When a mopping robot meets a rug, a small motor raises each turning mop by 10 mm. This part links the lifting screw to the mop's spindle; 200,000 a year.

Datum: the spindle's axis, and the top of the gearbox cover (z = 0), with the mop on the floor.

- Spindle: a hexagon of up to 7.3 mm over its corners, turning at 190 rpm. An 11 mm flange on its end rests at z = 4.1 and is lifted from below.
- Lifting screw M4, 23 mm away, with a steel nut 7 mm across flats and 3.2 mm high.
- Guide pin, 3 mm, in the same line, 33.5 mm from the spindle; it is fixed in this part and slides in the gearbox.
- Room: z = 1 to 10.4. The mop may also sink 1 mm.
- Load: 8 N down at the spindle; about 70 N if the motor stalls.
- Damp, ungreased.

The flange turns on this part while it is lifted, so I use acetal, which slides on steel without grease. It is injection moulded with a straight pull.

Spindle, screw and pin stand in line, so the part is a flat arm, 3 mm thick and about 13 mm wide. A 7.4 mm hole lets the spindle turn. The nut presses into a hexagonal pocket from below, under a roof 2.2 mm thick; the load pushes the roof onto the nut, so the press fit does not carry it. A boss makes the pin's hole 6 mm long, which keeps the arm from tilting.

The arm is weakest between the nut's boss and the pin's, where it is 9.7 mm wide. If the pin alone keeps it level, it sees 8 × 23 / (9.7 × 3² / 6) = 13 MPa there. At a stall of 70 N it would be about 110 MPa, beyond acetal's yield of about 65 MPa, so the motor's current limit has to act first.

The part in CadQuery (millimetres):

```python
"""Lift fork. The nut lifts it from below, under a roof.

Heights count from the floor: the top of the gearbox cover, z = 0 in the brief, lies at z = 51.4 here.
"""

import math
import cadquery as cq

LIFT_X = -23
GUIDE_X = -33.5
FORK_Z = 52.5
FORK_TOP = 55.5
NUT_H = 3.2


def polar(radius, degrees, about=(0, 0)):
    return about[0] + radius * math.cos(math.radians(degrees)), about[1] + radius * math.sin(math.radians(degrees))


lift, guide = (LIFT_X, 0), (GUIDE_X, 0)

# Directions in which the belt line touches the circles
front = math.degrees(math.acos((6.4 - 7) / -LIFT_X))
rear = math.degrees(math.acos((3.6 - 6.4) / (LIFT_X - GUIDE_X)))
middle = (front + rear) / 2

bottom = cq.Workplane("XY", origin=(0, 0, FORK_Z))
top = cq.Workplane("XY", origin=(0, 0, FORK_TOP))

fork = (
    bottom
    .moveTo(*polar(7, -front))
    .threePointArc((7, 0), polar(7, front))
    .lineTo(*polar(6.4, front, lift))
    .threePointArc(polar(6.4, middle, lift), polar(6.4, rear, lift))
    .lineTo(*polar(3.6, rear, guide))
    .threePointArc((GUIDE_X - 3.6, 0), polar(3.6, -rear, guide))
    .lineTo(*polar(6.4, -rear, lift))
    .threePointArc(polar(6.4, -middle, lift), polar(6.4, -front, lift))
    .close()
    .extrude(FORK_TOP - FORK_Z)
)
fork = fork.union(top.pushPoints([lift]).circle(11.6 / 2).extrude(2.4))
fork = fork.union(top.pushPoints([guide]).circle(6.8 / 2).extrude(3))

# Nut pocket, then the straight holes
fork = fork.cut(bottom.pushPoints([lift]).polygon(6, 2 * 6.92 / math.sqrt(3)).extrude(NUT_H))
fork = fork.cut(bottom.circle(7.4 / 2).extrude(FORK_TOP - FORK_Z))
fork = fork.cut(top.pushPoints([lift]).circle(4.5 / 2).extrude(2.4))
fork = fork.cut(bottom.pushPoints([guide]).circle(2.92 / 2).extrude(FORK_TOP + 3 - FORK_Z))

result = fork
```
